This part joins a SCARA robot's inner arm to the shoulder reducer above it. Take the arm's seat as zero: a recess 112 mm wide and 1.5 mm deep, with eight clearance holes for M5 on an 82 mm circle and a 4 mm dowel hole on the same circle, midway between two of them. The screws come from below and reach 8.5 mm past the seat. The reducer's output face is at 65.5 mm, with twelve M4 threads 6 mm deep on a 57 mm circle and a 44 mm recess, of which 2 mm are free for centring. A 17 mm cable bundle passes down the middle. The joint carries 98 N m of torque and up to 258 N m of tilting. The shoulder's zero position must be visible from outside: the fixed mounting flange above the reducer has a line on its underside, which at zero lies a quarter turn anticlockwise from the dowel, seen from above. Build 400 a year.

Both ends must run true to each other, so the barrel and its 44 mm spigot are turned from 6061 in one chucking.

The outside fills the 112 mm recess. Inside, the drum is hollowed to 94 mm, leaving a 9 mm wall. Tilting stresses that wall by 258,000 / 69,500 = 3.7 MPa, so it is stiff rather than highly loaded.

The upper screws go in from inside, through a 7 mm web. Their heads reach 64 mm across, and the 68 mm mouth lets them pass. Round the mouth, the wall thickens into a foot 14 mm high that holds the eight M5 threads and the pressed dowel.

The web has a 26 mm cable hole with a 1 mm chamfer below. A scribed line down the top 15 mm of the barrel marks zero.

The part in FreeCAD (millimetres):

```python
"""Shoulder drum. The shoulder is at zero when the line on the barrel stands under the one on the mounting flange."""

import math

import FreeCAD as App
import Part
from FreeCAD import Vector

Z_FLANGE = 512
Z_INNER = 357
FIT = 0.03  # comes off every pilot
LEAD = 0.5  # lead-in chamfer
PRESS = 0.02  # holes for pressed pins are reamed so much under
CLEAR = {3: 3.4, 4: 4.5, 5: 5.5, 8: 9}
DOWEL_D = 4
MARK = 0.4  # depth of the V-lines that show each axis' zero


def circle_of(pcd, count, start=0):
    turns = [math.radians(start + 360 * k / count) for k in range(count)]
    return [(pcd / 2 * math.cos(t), pcd / 2 * math.sin(t)) for t in turns]


SHOULDER_GEAR = dict(out=31, out_pcd=57, out_n=12, seat=44)
SPIGOT_H = 2
JOINT = dict(pcd=82, recess=1.5)
JOINT_SCREWS, JOINT_DOWEL = circle_of(JOINT["pcd"], 8, 22.5), [(-JOINT["pcd"] / 2, 0)]
BEAM_H = 60
DRUM = dict(d=112, h=Z_FLANGE - SHOULDER_GEAR["out"] - Z_INNER - BEAM_H + JOINT["recess"], mouth=68, room=94, foot=14, web=7, bore=26,
            mark_l=15)
CABLE_EDGE = 1  # chamfer where a bundle leaves a bore


def half_section(points):
    """The face to revolve about z, from (diameter, z) corners."""
    corners = [Vector(d / 2, 0, z) for d, z in points]
    return Part.Face(Part.makePolygon(corners + corners[:1]))


def turn_body(outside, inside):
    """Both profiles run upward."""
    return half_section(outside + inside[::-1]).revolve(Vector(0, 0, 0), Vector(0, 0, 1), 360)


def drill(body, spots, d, z0, z1):
    return body.cut([Part.makeCylinder(d / 2, abs(z1 - z0), Vector(x, y, min(z0, z1))) for x, y in spots])


def scribe(body, start, end, face):
    """A V-line in the face that looks along face."""
    way = end - start
    side = way.cross(face).normalize()
    corners = [start + face * MARK, start + side * MARK, start - face * MARK, start - side * MARK]
    section = Part.Face(Part.makePolygon(corners + corners[:1]))
    return body.cut(section.extrude(way))


def spigot(d, z):
    return [(d - FIT, z), (d - FIT, z + SPIGOT_H - LEAD), (d - FIT - 2 * LEAD, z + SPIGOT_H)]


def barrel(d, h):
    return [(d - FIT - 2 * LEAD, 0), (d - FIT, LEAD), (d - FIT, h - LEAD), (d - FIT - 2 * LEAD, h)]


def cable_bore(d, z0, z1):
    return [(d + 2 * CABLE_EDGE, z0), (d, z0 + CABLE_EDGE), (d, z1)]


DRUM_OUTSIDE = barrel(DRUM["d"], DRUM["h"]) + spigot(SHOULDER_GEAR["seat"], DRUM["h"])
DRUM_INSIDE = [(DRUM["mouth"] + 2 * LEAD, 0), (DRUM["mouth"], LEAD), (DRUM["mouth"], DRUM["foot"]),
               (DRUM["room"], DRUM["foot"]), (DRUM["room"], DRUM["h"] - DRUM["web"]),
               *cable_bore(DRUM["bore"], DRUM["h"] - DRUM["web"], DRUM["h"] + SPIGOT_H)]
DRUM_SCREWS = circle_of(SHOULDER_GEAR["out_pcd"], SHOULDER_GEAR["out_n"])
DOWEL_DEPTH = 6
DRUM_MARK = [Vector(0, -DRUM["d"] / 2, z) for z in (DRUM["h"], DRUM["h"] - DRUM["mark_l"])]

drum = turn_body(DRUM_OUTSIDE, DRUM_INSIDE)
drum = drill(drum, DRUM_SCREWS, CLEAR[4], DRUM["h"] - DRUM["web"], DRUM["h"])
drum = drill(drum, JOINT_SCREWS, 5, 0, DRUM["foot"])
drum = drill(drum, JOINT_DOWEL, DOWEL_D - PRESS, 0, DOWEL_DEPTH)
drum = scribe(drum, *DRUM_MARK, Vector(0, -1, 0))

result = drum
Part.show(result)
```
